- A technician pulls a 0.9 kg plug-in unit out of a rack by this piece, with one finger 18 mm thick.
- It stands on the unit's flat front plate. Two M3 screws come from behind, 25 mm apart on a vertical line, and reach 3.6 mm beyond the plate's face.
- Worst pull: 100 N straight out, at mid-height.
- To the left, a cable plug begins 6.7 mm from the screws' line. To the right, a thumb grip swings to within 6.2 mm of it.
- A hook-and-loop cable strap, 10 mm wide, is kept wound round the piece where the finger pulls. It builds up to 6.5 mm thick.
- Nothing may stand out more than 40 mm from the plate.
- Dry indoor air, bare hands, frequent touching.
- 20,000 a year.

The free strip is narrow, so the handle is an upright loop of round rod, 5 mm thick. It leaves 20 mm between its legs and 25.5 mm behind the bare bar for the finger, and stands out 30.5 mm. The wound strap sets this reach (HANDLE_REACH, 28 mm to the bar's centreline), for it takes 6.5 mm of the room behind the bar. That leaves 19 mm for the finger, where a reach of 24 mm would leave 15 mm, 3 mm too little. The strap stands out 37 mm at most.

The thread sets the rod's thickness: around an M3 thread, 5 mm leaves a wall of 1 mm, and 4 mm would leave half that. Strength has plenty in hand. Taken as a simple beam between the legs, the bar sees 100 x 25 / 4 = 625 Nmm, or 51 MPa.

Stainless steel 304 needs no coating that hands could wear off. The rod is bent to one radius, 6 mm on its centreline, then drilled and tapped 8 mm deep at both ends and polished. The legs stay straight for 22 mm, so the threads lie well clear of the bends.

The model, in FreeCAD:

```python
"""Handle; y = 0 is the plate's face, -y points out of it, and z = 0 lies 7.5 mm below the lower screw."""

import math

import FreeCAD as App
import Part
from FreeCAD import Vector

HANDLE_ZS = (7.5, 32.5)
HANDLE_D = 5
HANDLE_REACH = 28  # leaves 19 mm for the finger behind the wound strap
HANDLE_R = 6
HANDLE_TAP = 8

low, high = HANDLE_ZS
outward = Vector(0, -1, 0)

bend_y = -HANDLE_REACH + HANDLE_R
mid_y = bend_y - HANDLE_R * math.cos(math.pi / 4)
mid_dz = HANDLE_R * (1 - math.sin(math.pi / 4))

p1 = Vector(0, 0, low)
p2 = Vector(0, bend_y, low)
p3 = Vector(0, -HANDLE_REACH, low + HANDLE_R)
p4 = Vector(0, -HANDLE_REACH, high - HANDLE_R)
p5 = Vector(0, bend_y, high)
p6 = Vector(0, 0, high)
path = Part.Wire([
    Part.LineSegment(p1, p2).toShape(),
    Part.Arc(p2, Vector(0, mid_y, low + mid_dz), p3).toShape(),
    Part.LineSegment(p3, p4).toShape(),
    Part.Arc(p4, Vector(0, mid_y, high - mid_dz), p5).toShape(),
    Part.LineSegment(p5, p6).toShape(),
])
profile = Part.Wire([Part.makeCircle(HANDLE_D / 2, p1, outward)])
handle = path.makePipeShell([profile], True, False, 1)
taps = [
    Part.makeCylinder(3 / 2, HANDLE_TAP, Vector(0, 0, z), outward)  # M3
    for z in HANDLE_ZS
]

result = handle.cut(taps)
Part.show(result)
```
